- Threaded insert that ties a silicone socket to the rigid frame around it.
- Datum: the frame's inner face, outwards positive.
- The frame has a 5.4 mm hole; its washer seats at +2.6 mm. An M3 × 5 countersunk screw comes in through the 2 mm washer.
- The socket's reinforcing mesh, 0.3 mm thick, lies from −0.65 to −0.95 mm. The insert must pull on the mesh from below. The silicone is moulded round it, and may be thickened locally towards the skin.
- Load: a third of 880 N, so 293 N.
- Sweat and tap water; skin lies close beneath.
- 450 a year.

Silicone can't hold a thread, so the load has to spread into the mesh. A 13 mm flange, 1.2 mm thick, lies under it from −3.0 to −1.8 mm. Six 2.5 mm holes on a 4.5 mm radius let the silicone key through. They leave about 84 mm² of flange outside the barrel: 293 / 84 = 3.5 MPa if the whole load pulls outwards.

Bending sets the flange's thickness. The load acts about 2.4 mm outside the barrel: 293 × 2.4 = 703 N mm. A 0.6 mm flange has a root section of π × 5 × 0.6² / 6 = 0.94 mm³ and would see about 750 MPa as a cantilever, and annealed 316 yields at about 205 MPa. At 1.2 mm the section is π × 5 × 1.2² / 6 = 3.77 mm³ and the stress about 187 MPa. The extra 0.6 mm lies towards the skin, so the socket's designer is asked to take the silicone under the flange 0.6 mm further in, to −3.7 mm, which keeps 0.7 mm of cover. Outwards there is no room: the flange is flat, but the mesh curves with the hand and dips by up to about 0.5 mm at the flange's rim, to about −1.45 mm.

The barrel is 5 mm in diameter, which leaves 0.2 mm all round in the frame's hole. With the flange it is 5.6 mm long, so its end comes level with the washer's seat and the screw gets 3 mm of thread. The M3 thread runs right through.

316 stands sweat and water. The part is round, so it is turned in one piece; the flange holes follow. A 0.3 mm chamfer breaks the outer end.

The part in CadQuery (millimetres):

```python
"""Screw anchor.

Z points outwards from the flange's skin side, which lies at -3.0 mm from the frame's inner face.
"""

import cadquery as cq

CHAMFER = 0.3  # on the barrel's outer end
NUT_D, NUT_L, FLANGE_D, FLANGE_T = 5, 5.6, 13, 1.2  # the flange lies under the mesh; a 0.6 mm one would yield at the barrel
FLANGE_HOLE, FLANGE_HOLE_R, FLANGE_HOLES = 2.5, 4.5, 6  # the silicone keys through them


def screw_anchor_blank():
    barrel = cq.Workplane("XY").circle(NUT_D / 2).extrude(NUT_L)
    return (
        cq.Workplane("XY")
        .circle(FLANGE_D / 2)
        .extrude(FLANGE_T)
        .union(barrel)
        .polarArray(FLANGE_HOLE_R, 0, 360, FLANGE_HOLES)
        .circle(FLANGE_HOLE / 2)
        .cutThruAll()
    )


nut = (
    screw_anchor_blank()
    .faces(">Z")
    .edges()
    .chamfer(CHAMFER)
    .faces(">Z")
    .workplane(origin=(0, 0, NUT_L))
    .hole(3)  # M3
)

result = nut
```
